Fingers and falling spatter must be kept out of the mesh where a robot carriage's pinion drives along a fixed rack. Measured from the pinion's axis and down from the underside of the carriage plate, the pinion is 44 in diameter and lies 11 to 40 below, its end screw reaches 48 below, and the gearbox's round nose of 60 comes down 8; the rack's tooth tips pass 18 to one side and its back 42, from 18 to 42 below, with screw heads up to 12 below; it lies on a steel ledge that starts at 21, from 42 to 60 below, and a beam's face follows at 51. The guard travels with the plate, carries only a chance knock, and is needed 120 times a year.

The rack runs straight through the guarded space, so the guard can only be a tray with one open side. It has a floor, a back wall and two end walls, folded from one laser-cut blank of 2 mm DC01; nothing is welded.

The walls stand 34 mm from the axis inside, 12 clear of the teeth and 4 clear of the gearbox nose. The floor lies 3 under the end screw and stops 3 short of the rack's tips.

Each end wall has an ear, 9.5 high, that reaches over the rack to 48 from the axis. It passes 1.5 above the rack's screw heads and 3 off the beam. The back wall ends in a flange that takes two M5 screws from below, so the guard comes off without touching the drive. The end walls are 1 mm lower than the flange, so only the flange bears on the plate.

The ears are this large to keep fingers out. The teeth run together only 23 behind the end wall's outer face. Ears 6 high that reached to 38 would leave 11 mm open above the rack, and 13 between the ear's tip and the beam; ISO 13857 asks for 100 behind a slot of 11. These ears leave a slot of 7.5 over the rack. Up to a slot of 8, 20 is enough; the last 0.5 is left for the folds.

The guard can't do it alone, and two things are asked of the track's designer. The groove of 9 behind the rack must be filled: a finger that enters there can pass over the rack to the teeth, only 33 away, where ISO 13857 asks for 80. A flat bar of 16 x 8, welded to the beam along the whole rack before the track is milled, with its 8 lying across the groove and its top level with the rack's, leaves only the slot of 7.5. And at the two ends of the travel the guard's end wall runs past the end of the rack, by 16 and 13, so that the mesh lies open. The rack must be five teeth (31 mm) longer at each end, and ledge, bar and beam must reach as far. Until the track has both, fingers can still reach the teeth.

CAD program (CadQuery, mm):

```python
"""Pinion guard. A floor with three walls; the ears of the end walls reach over the rack.

The pinion's axis is x = y = 0, and the rack lies toward +x. z = 0 is the floor's underside; the carriage plate's underside is at z = 53."""

import cadquery as cq

CLEARANCE = {3: 3.4, 4: 4.5, 5: 5.5, 6: 6.6, 8: 9, 10: 11, 16: 18}

GUARD_X, GUARD_HALF, GUARD_H, GUARD_T, GUARD_FLANGE, GUARD_EAR = (-36, 15), 36, 53, 2, -58, (48, 9.5)  # round the pinion; the ears leave a slot of 7.5 over the rack, too narrow for a finger to reach the teeth
GUARD_SCREWS = [(-49, -20), (-49, 20)]

(x0, x1), (ear_x, ear_h), w, h, t, r = GUARD_X, GUARD_EAR, GUARD_HALF, GUARD_H, GUARD_T, 2 * GUARD_T

# Floor, back wall and screw flange
part = (
    cq.Workplane("XZ", origin=(0, w - r, 0))
    .moveTo(x1, 0)
    .lineTo(x1, t)
    .lineTo(x0 + 2 * t, t)
    .tangentArcPoint((-t, t))
    .lineTo(x0 + t, h - r)
    .tangentArcPoint((-r, r))
    .lineTo(GUARD_FLANGE, h)
    .lineTo(GUARD_FLANGE, h - t)
    .lineTo(x0 - t, h - t)
    .tangentArcPoint((t, -t))
    .lineTo(x0, r)
    .tangentArcPoint((r, -r))
    .close()
    .extrude(2 * (w - r))
)

# Floor and end walls
walls = (
    cq.Workplane("YZ", origin=(x0 + r, 0, 0))
    .moveTo(-w, h - 1)
    .lineTo(-w, r)
    .tangentArcPoint((r, -r))
    .lineTo(w - r, 0)
    .tangentArcPoint((r, r))
    .lineTo(w, h - 1)
    .lineTo(w - t, h - 1)
    .lineTo(w - t, 2 * t)
    .tangentArcPoint((-t, -t))
    .lineTo(2 * t - w, t)
    .tangentArcPoint((-t, t))
    .lineTo(t - w, h - 1)
    .close()
    .extrude(x1 - x0 - r)
)
part = part.union(walls)

# Ears
for y in (w - t, -w):
    ear = cq.Workplane("XY", origin=(x1, y, h - 1 - ear_h)).box(ear_x - x1, t, ear_h, centered=False)
    part = part.union(ear)

# Screw holes
screws = (
    cq.Workplane("XY", origin=(0, 0, h))
    .pushPoints(GUARD_SCREWS)
    .circle(CLEARANCE[5] / 2)
    .extrude(-t)
)

result = part.cut(screws)
```
